An outdoor fuse cutout takes its line conductor at an upright terminal, which this part supports. A copper strip, 30 mm wide and 1.5 mm thick, carries the current up the rear, its front face 24.5 mm behind the axis of the main fixing bolt. The part stands on a flat steel hood. There it shares an M8 carriage bolt, with a square neck of up to 8.58 mm and a 20 mm head, and a 6 mm rivet 16 mm in front of that bolt. Another M8 carriage bolt passes through part and strip 49 mm above the hood and presses a clamp 24 mm high against the strip. It is tightened to 20 N m, and the conductor may drag with 100 N. Annual quantity: 20,000.

Since the copper strip carries the current, this piece only has to be stiff and cheap. It is an L of S235 steel, 30 mm wide and 4 mm thick, pierced and bent in a progressive die and then galvanised.

The 100 N acts 49 mm above the foot. At the square hole the foot has 21 × 4 mm left, so the stress is 4900 / 56 = 88 MPa, well under 235.

Both bolt holes are 9 mm squares, which hold the necks while the nuts are turned from the other side. The rivet hole is 6.3 mm. The upright's rear face lies 24.5 mm from the bolt, flat against the strip. The bend's inside radius of 5 mm still leaves more than 5 mm beside the bolt's head. The upright is 62 mm high, so it backs the clamp over its full height. The foot runs 36 mm forward of the bolt, and the end corners are rounded to 3 mm.

CAD program (FreeCAD, mm):

```python
"""Upper tab."""

import math

import FreeCAD as App
import Part
from FreeCAD import Vector

CORNER_R = 3
RIVET_X = -16
RIVET_HOLE = 6.3
UPPER_TAB_T = 4
TAB_W = 30
TAB_R = 5
TAB_X = 22.5
UPPER_FOOT, UPPER_TAB_H, UPPER_STUD = 36, 62, 49
SQUARE_HOLE = 9
UPPER_TAB_PATH = (-UPPER_FOOT, UPPER_TAB_T / 2), (TAB_X, UPPER_TAB_T / 2), (TAB_X, UPPER_TAB_H)


def bent(path, thickness, radius, width, corner):
    """A strip bent along a path, with the corners of its ends rounded."""
    (x0, z0), (x1, _), (_, z1) = path
    half = thickness / 2
    # Centre of the bend
    cx, cz = x1 - half - radius, z0 + half + radius

    def point(x, z):
        return Vector(x, -width / 2, z)

    def bend(r):
        d = r * math.sqrt(0.5)
        return Part.Arc(point(cx, cz - r), point(cx + d, cz - d), point(cx + r, cz)).toShape()

    outline = Part.Wire([
        Part.makeLine(point(x0, z0 - half), point(cx, z0 - half)),
        bend(radius + thickness),
        Part.makeLine(point(x1 + half, cz), point(x1 + half, z1)),
        Part.makeLine(point(x1 + half, z1), point(x1 - half, z1)),
        Part.makeLine(point(x1 - half, z1), point(x1 - half, cz)),
        bend(radius),
        Part.makeLine(point(cx, z0 + half), point(x0, z0 + half)),
        Part.makeLine(point(x0, z0 + half), point(x0, z0 - half)),
    ])
    strip = Part.Face(outline).extrude(Vector(0, width, 0))

    ends = [Vector(x, y, z) for x, z in (path[0], path[-1]) for y in (-width / 2, width / 2)]
    edges = [e for e in strip.Edges if any(e.CenterOfMass.distanceToPoint(end) < 0.01 for end in ends)]
    return strip.makeFillet(corner, edges)


def tab(path, thickness, stud):
    """A terminal tab with square holes for the necks of two DIN 603 M8 bolts."""
    bar = bent(path, thickness, TAB_R, TAB_W, CORNER_R)
    half = SQUARE_HOLE / 2
    foot_hole = Part.makeBox(SQUARE_HOLE, SQUARE_HOLE, thickness,
                             Vector(-half, -half, path[0][1] - thickness / 2))
    stud_hole = Part.makeBox(thickness, SQUARE_HOLE, SQUARE_HOLE,
                             Vector(TAB_X - thickness / 2, -half, stud - half))
    return bar.cut(foot_hole).cut(stud_hole)


bar = tab(UPPER_TAB_PATH, UPPER_TAB_T, UPPER_STUD)
rivet_hole = Part.makeCylinder(RIVET_HOLE / 2, UPPER_TAB_T + 2, Vector(RIVET_X, 0, -1))

result = bar.cut(rivet_hole)
Part.show(result)
```
